This housing carries the still half of a motor's optical encoder on two 8 × 16 × 5 bearings. Take the face of its spring leaf as zero and measure rearward. The bearings lie from -5.8 to 4.2, inside the leaf's 30 mm hole and, up to -5.3, a 27 mm hole in the motor's wall. The leaf is screwed on with M4 at 45 mm from the axis, at 105 and 285 degrees. A detector board, with live pins underneath, rests at 5.2 on two M2 screws at x 22.8, y ±11.3. A glass disc, 44 across, turns from 7.7 to 8.7. The main board rests at 16.7 on three M3 screws, 27.5 from the axis at 60, 180 and 300 degrees, and a 66 mm dust ring stands between the boards' seats. It runs at up to 100 °C inside a 113 mm cover. We make 6,000 a year.

Hub, deck, ears and pillars all draw along one axis, so I make it as an A380 die casting and, besides the screw holes, cut only what locates: the ears' feet and the bearing bore, in one set-up, so that the bearings stand square to the leaf.

The deck is a disc 66 mm across and 3.5 mm thick, matching the dust ring. A hub of 23 mm hangs below it through the leaf's hole. Its bore is 16.02 mm and the bearings are bonded in, since warm aluminium grows away from steel and a press fit would go loose. A 1 mm lip stops them at the rear.

Two ears, 10 mm across, reach out to the leaf with 8.2 mm of length for thread. Three tapered pillars carry the main board and stay 2 mm outside the glass disc. A recess 1 mm deep under the detector board keeps its live pins off the metal.

The model, in FreeCAD:

```python
"""Encoder housing. Rides on its own two bearings; the leaf keeps it from turning.

Z runs rearward from the motor's front flange, so the leaf's face, the brief's zero, is at EAR_Z = 177.3.
"""

import math
import FreeCAD as App
import Part
from FreeCAD import Vector

STOCK = 0.5
M3_THREAD = 7.5
ENCODER_D, DECK, DECK_T, ENCODER_HUB_D, ENCODER_HUB_Z, EAR_D, EAR_END = 66, 182.5, 3.5, 23, 170.5, 10, 185.5
LEAF_Z = 177
LEAF_T = 0.3
LEAF_SCREW_R = 45
LEAF_AT = 15
SMALL_BEARING, SMALL_BEARING_Z = (8, 16, 5), 171.5  # 688
BOND = 0.02  # the two outer rings are bonded in, since the warm housing would lose a press fit
PILLAR_R, PILLAR_AT, PILLAR_D, MAIN_BOARD_Z = 27.5, 60, 6, 194
DETECTOR_X = (12.5, 30.5)
DETECTOR_SCREW = (22.8, 11.3)
EAR_AT = LEAF_AT + 90
EAR_Z = LEAF_Z + LEAF_T
UP = Vector(0, 0, 1)


def polar(r, angle):
    return r * math.cos(math.radians(angle)), r * math.sin(math.radians(angle))


def circle_of(r, count, first=0):
    return [polar(r, first + 360 * k / count) for k in range(count)]


def revolved(points):
    """A solid of revolution about Z from (radius, z) points."""
    corners = [Vector(r, 0, z) for r, z in points]
    return Part.Face(Part.makePolygon(corners + corners[:1])).revolve(Vector(0, 0, 0), UP, 360)


def discs(d, places, z, height, taper=0):
    """Round bosses or holes from z; a negative height goes down, and the taper narrows the far end."""
    direction = UP if height > 0 else -UP
    height = abs(height)
    if not taper:
        return [Part.makeCylinder(d / 2, height, Vector(x, y, z), direction) for x, y in places]
    end = d / 2 - height * math.tan(math.radians(taper))
    return [Part.makeCone(d / 2, end, height, Vector(x, y, z), direction) for x, y in places]


def tapped_hole(d, pitch, depth, place):
    """A blind thread below a point: the thread at its major diameter, then the tap drill and its point."""
    core, drilled = (d - pitch) / 2, depth + 3 * pitch
    hole = revolved([(0, 0), (d / 2, 0), (d / 2, -depth), (core, -depth), (core, -drilled), (0, -drilled - 0.36 * core)])
    return hole.translated(place)


def tapped_holes(d, pitch, depth, z, places):
    return [tapped_hole(d, pitch, depth, Vector(x, y, z)) for x, y in places]


BEARINGS_END = SMALL_BEARING_Z + 2 * SMALL_BEARING[2]
DETECTOR_SCREWS = [(DETECTOR_SCREW[0], y * DETECTOR_SCREW[1]) for y in (-1, 1)]


def rounded_rectangle(length, width, r, z, inset=0):
    x, y = length / 2 - r, width / 2 - r
    middle = sum(DETECTOR_X) / 2
    centres = [(x, y), (-x, y), (-x, -y), (x, -y)]
    arcs = [Part.makeCircle(r - inset, Vector(middle + cx, cy, z), UP, 90 * k, 90 * k + 90)
            for k, (cx, cy) in enumerate(centres)]
    edges = []
    for k, arc in enumerate(arcs):
        following = arcs[(k + 1) % 4]
        edges += [arc, Part.makeLine(arc.Vertexes[-1].Point, following.Vertexes[0].Point)]
    return Part.Wire(edges)


def deck_relief():
    """Keeps the metal off the detector board's pins and vias."""
    length = DETECTOR_X[1] - DETECTOR_X[0] - 3.5
    return Part.makeLoft([rounded_rectangle(length, 15, 3, DECK),
                          rounded_rectangle(length, 15, 3, DECK - 1, math.tan(math.radians(10)))], True, True)


def deck_outline(z, inset=0):
    """The round deck with an ear each way along X, filleted where they meet."""
    r, w, f = ENCODER_D / 2 - inset, (EAR_D + 0.5) / 2 - inset, 4 + inset
    cy = w + f
    cx = math.sqrt((r + f) ** 2 - cy ** 2)
    ax, ay = cx * r / (r + f), cy * r / (r + f)
    # middle of the fillet's arc
    toward = Vector(-cx / (r + f), -cy / (r + f) - 1, 0).normalize()
    mx, my = cx + f * toward.x, cy + f * toward.y
    edges = []
    for s in (1, -1):
        def p(x, y):
            return Vector(s * x, s * y, z)

        edges += [
            Part.Arc(p(ax, -ay), p(mx, -my), p(cx, -w)).toShape(),
            Part.makeLine(p(cx, -w), p(LEAF_SCREW_R, -w)),
            Part.Arc(p(LEAF_SCREW_R, -w), p(LEAF_SCREW_R + w, 0), p(LEAF_SCREW_R, w)).toShape(),
            Part.makeLine(p(LEAF_SCREW_R, w), p(cx, w)),
            Part.Arc(p(cx, w), p(mx, my), p(ax, ay)).toShape(),
            Part.Arc(p(ax, ay), p(0, r), p(-ax, ay)).toShape(),
        ]
    return Part.Wire(edges)


EARS, SMALL_BORE_R = circle_of(LEAF_SCREW_R, 2, EAR_AT), (SMALL_BEARING[1] + BOND) / 2


def encoder_housing_casting():
    hub, bore = ENCODER_HUB_D / 2, SMALL_BEARING[1] / 2 - STOCK
    deck = Part.makeLoft([deck_outline(DECK), deck_outline(DECK - DECK_T, DECK_T * math.tan(math.radians(2)))], True, True)
    deck.rotate(Vector(0, 0, 0), UP, EAR_AT)
    boss = revolved([(0, ENCODER_HUB_Z), (hub, ENCODER_HUB_Z), (hub + 0.3, DECK - DECK_T), (hub + 3, DECK - DECK_T), (hub + 3, DECK), (0, DECK)])
    root = [e for e in boss.Edges if isinstance(e.Curve, Part.Circle) and abs(e.Curve.Radius - hub - 0.3) < 0.01]
    boss = boss.makeFillet(1.5, root)
    casting = deck.multiFuse(
        discs(EAR_D, EARS, DECK - 1, EAR_Z - STOCK - DECK + 1, taper=2)
        + discs(EAR_D, EARS, DECK, EAR_END - DECK, taper=3)
        + [boss]
        + discs(PILLAR_D + 0.8, circle_of(PILLAR_R, 3, PILLAR_AT), DECK, MAIN_BOARD_Z - DECK, taper=2)
    ).removeSplitter()
    casting = casting.cut(revolved([(0, ENCODER_HUB_Z), (bore, ENCODER_HUB_Z), (bore - 0.4, BEARINGS_END - STOCK), (bore - 0.6, DECK), (0, DECK)]))
    return casting.cut(deck_relief())


bore = SMALL_BORE_R
housing = encoder_housing_casting()
cuts = discs(EAR_D, EARS, EAR_Z, -STOCK)
cuts.append(revolved([(0, ENCODER_HUB_Z), (bore + 0.5, ENCODER_HUB_Z), (bore, ENCODER_HUB_Z + 0.5), (bore, BEARINGS_END), (0, BEARINGS_END)]))
cuts += discs(4, EARS, EAR_Z, EAR_END - EAR_Z)
cuts += discs(2, DETECTOR_SCREWS, DECK, -DECK_T)
cuts += tapped_holes(3, 0.5, M3_THREAD, MAIN_BOARD_Z, circle_of(PILLAR_R, 3, PILLAR_AT))
for tool in cuts:
    housing = housing.cut(tool)

result = housing.removeSplitter()
Part.show(result)
```
